Six round trim buttons decorate the tail of a robot mower's shell, and this is the button. Each stands in a recess 36 mm wide with a flat floor, about 9 to 13 mm below the shell's surface at the button's axis. The shell rises forward, so at its front rim the deepest recess measures about 17 mm. The floor is 2.8 mm thick and has a 3.3 mm hole on the button's axis, reachable from inside the shell. No fixing may show, the button mustn't rub on the painted recess, and it should stand slightly proud. It has to keep its colour in full sun and bear a hand or knee leaning on it. That makes 60,000 a year.

Colour that lasts in the sun without paint suggests ASA, moulded in grey. At 60,000 a year a mould with several cavities makes sense.

The button is 30 mm across, which leaves 3 mm to the recess on each side, and 14 mm high, so on its axis it stands 1 mm out of the deepest recess as well. At the front of that recess its face lies about 3 mm below the rim. Its top edge is rounded to 2 mm.

A solid button would sink in the middle of its face. This one is hollow from below, with walls and roof of 2.2 mm. The outer wall rests on the floor and carries a leaning knee straight down. A central post, 6 mm thick, takes a 2.9 mm thread-forming screw from inside the shell. Its hole ends 2 mm under the face, so nothing shows outside.

CAD program (CadQuery, mm):

```python
"""Stud. A hollow button, screwed from inside the shell."""

import math
import cadquery as cq

DRAFT, FINE_DRAFT = 1.5, 0.7
BIG, MID, SMALL, TINY = 4.2, 3.5, 2.9, 2.5
PILOT_D = {BIG: 3.3, MID: 2.8, SMALL: 2.3, TINY: 2}
STUD_D = 30
STUD_H = 14


def tan(angle):
    return math.tan(math.radians(angle))


def turned(*profile):
    """A body of revolution about z through (radius, z)."""
    return cq.Workplane("XZ").polyline(profile).close().revolve(360, (0, 0, 0), (0, 1, 0))


def post(d, tip, root, draft=FINE_DRAFT):
    """A boss of diameter d at its tip, which thickens toward its root."""
    return turned((0, tip), (d / 2, tip), (d / 2 + abs(root - tip) * tan(draft), root), (0, root))


def pilot(size, mouth, depth):
    """The cored hole for a thread-forming screw, with its lead-in; depth is negative downward."""
    r, way = PILOT_D[size] / 2, math.copysign(1, depth)
    return turned((0, mouth), (r + 0.4, mouth), (r, mouth + 0.5 * way), (r - abs(depth) * tan(FINE_DRAFT), mouth + depth), (0, mouth + depth))


r = STUD_D / 2
stud = (
    post(STUD_D - 0.7, STUD_H, 0, DRAFT)
    .faces(">Z").edges().fillet(2)
    .cut(turned((3, 0), (r - 2.2, 0), (r - 2.5, STUD_H - 2.2), (3.15, STUD_H - 2.2)))
    .cut(pilot(SMALL, 0, STUD_H - 2))
)

result = stud
```
